- One of four supports under a platform that straddles a pallet box. 600 a year; one version should fit every corner.
- Datum: floor, and the platform's long centre plane.
- Top: welded to an upright plate whose outer face is 131 mm from the centre plane, between 1190 and 1295 mm high.
- Bottom: welded on a 6 mm round foot centred 639 mm out. The line between them leans 22 degrees.
- Side members bolt across it with M8: two bolts 184 mm high, at 555 and 579 mm out, and one on its centre line at 430 and at 530 mm.
- M8 cross bolts at right angles to these, 112 and 333 mm up the leg from the foot.
- Load: 470 N upward at the foot, when the machine rocks on two legs.
- Keep within 60 mm of width, for the pallet's passage. Indoors.

The foot stands 639 - 131 = 508 mm outside the plate, so 470 N bends the top with 239 N m. Square steel tube of 50 x 2 mm has a section modulus of about 5,700 mm³, which gives 42 MPa. S235 takes that easily, and it welds to plate and foot.

The tube is sawn at 22 degrees for the foot. The upright face at the top runs only 22 degrees off the tube's length, too steep for our saw, so it is milled, half from each side.

M8 bolts would squeeze 2 mm walls together. Each hole is therefore 12.5 mm in one wall and 9 mm in the other: a 12 mm sleeve enters through the large one and rests on the far wall. The holes pass right through, so the same leg can be turned to serve all four corners.

CAD program (FreeCAD, mm):

```python
"""Leg. It lies along z, from the middle of the foot's upper face; LEG_POSE leans it into its place over the floor and out from the platform's centre plane."""

from math import cos, radians, tan
import FreeCAD as App
import Part
from FreeCAD import Vector

CLEAR = {3: 3.4, 4: 4.5, 5: 5.5, 6: 6.6, 8: 9, 10: 11}  # clearance holes, ISO 273
SLEEVE_SEAT = {6: 10.5, 8: 12.5}
PLATFORM_W = 250
DECK_Y = PLATFORM_W / 2
LEG_LEAN = 22
LEG_L = 1378
LEG_W, LEG_WALL, LEG_R = 50, 2, 4
LEG_HEEL_Z = 1197  # where the leg's inner face meets its plate
WELD_PLATE_T = 6
FOOT_Y = DECK_Y + WELD_PLATE_T + LEG_W / 2 / cos(radians(LEG_LEAN)) + (LEG_HEEL_Z - WELD_PLATE_T) * tan(radians(LEG_LEAN))
ANGLE_GAUGE = 24
BRACE_Z = 160
BRACE_BOLT_Y = 12
PANEL_Z = 480
PANEL_BOLT_Z = 50
LOW_BAR_S, EXTENSION_HOLE_S = 333, 112  # holes, along the leg from its foot
X, Y, Z = Vector(1, 0, 0), Vector(0, 1, 0), Vector(0, 0, 1)


def at(point, way):
    """A place whose z axis points along way."""
    return App.Placement(Vector(*point), App.Rotation(Z, way))


def leg_y(z):
    """How far a leg's centre line stands out at height z."""
    return FOOT_Y - (z - WELD_PLATE_T) * tan(radians(LEG_LEAN))


def rounded_bar(w, r, length):
    """A square bar up from z = 0, with its long edges rounded."""
    bar = Part.makeBox(w, w, length, Vector(-w / 2, -w / 2, 0))
    return bar.makeFillet(r, [e for e in bar.Edges if e.BoundBox.ZLength > length / 2])


def square_tube(w, wall, r, length):
    return rounded_bar(w, r, length).cut(rounded_bar(w - 2 * wall, r - wall, length))


def sleeved_hole(d, width):
    """What the drills take out of a tube, down from z = 0: the sleeve's seat in the near wall, the bolt's hole in the far one."""
    seat = Part.makeCylinder(SLEEVE_SEAT[d] / 2, width / 2, Vector(0, 0, -width / 2))
    hole = Part.makeCylinder(CLEAR[d] / 2, width, Vector(0, 0, -width))
    return seat.fuse(hole).removeSplitter()


LEG_POSE = App.Placement(Vector(0, FOOT_Y, WELD_PLATE_T), App.Rotation(X, LEG_LEAN))
BRACE_HOLES = [(leg_y(BRACE_Z + ANGLE_GAUGE) + y, BRACE_Z + ANGLE_GAUGE) for y in (-BRACE_BOLT_Y, BRACE_BOLT_Y)]
PANEL_HOLES = [(leg_y(PANEL_Z + z), PANEL_Z + z) for z in (-PANEL_BOLT_Z, PANEL_BOLT_Z)]
SIDE_HOLES = [LEG_POSE.inverse() * at((LEG_W / 2, y, z), X) for y, z in BRACE_HOLES + PANEL_HOLES]
BAR_HOLE, EXTENSION_HOLE = (at((0, -LEG_W / 2, s), Vector(0, -1, 0)) for s in (LOW_BAR_S, EXTENSION_HOLE_S))

own = LEG_POSE.inverse()
leg = square_tube(LEG_W, LEG_WALL, LEG_R, LEG_L + LEG_W).translated(Vector(0, 0, -LEG_W))

# the room over the foot's plate and outside the deck's plate
room = Part.makeBox(2 * LEG_W, 2 * LEG_L, 2 * LEG_L, Vector(-LEG_W, DECK_Y + WELD_PLATE_T, WELD_PLATE_T))
leg = leg.common(room.transformed(own.toMatrix()))

for place in SIDE_HOLES + [BAR_HOLE, EXTENSION_HOLE]:
    leg = leg.cut(sleeved_hole(8, LEG_W).transformed(place.toMatrix()))

result = leg
Part.show(result)
```
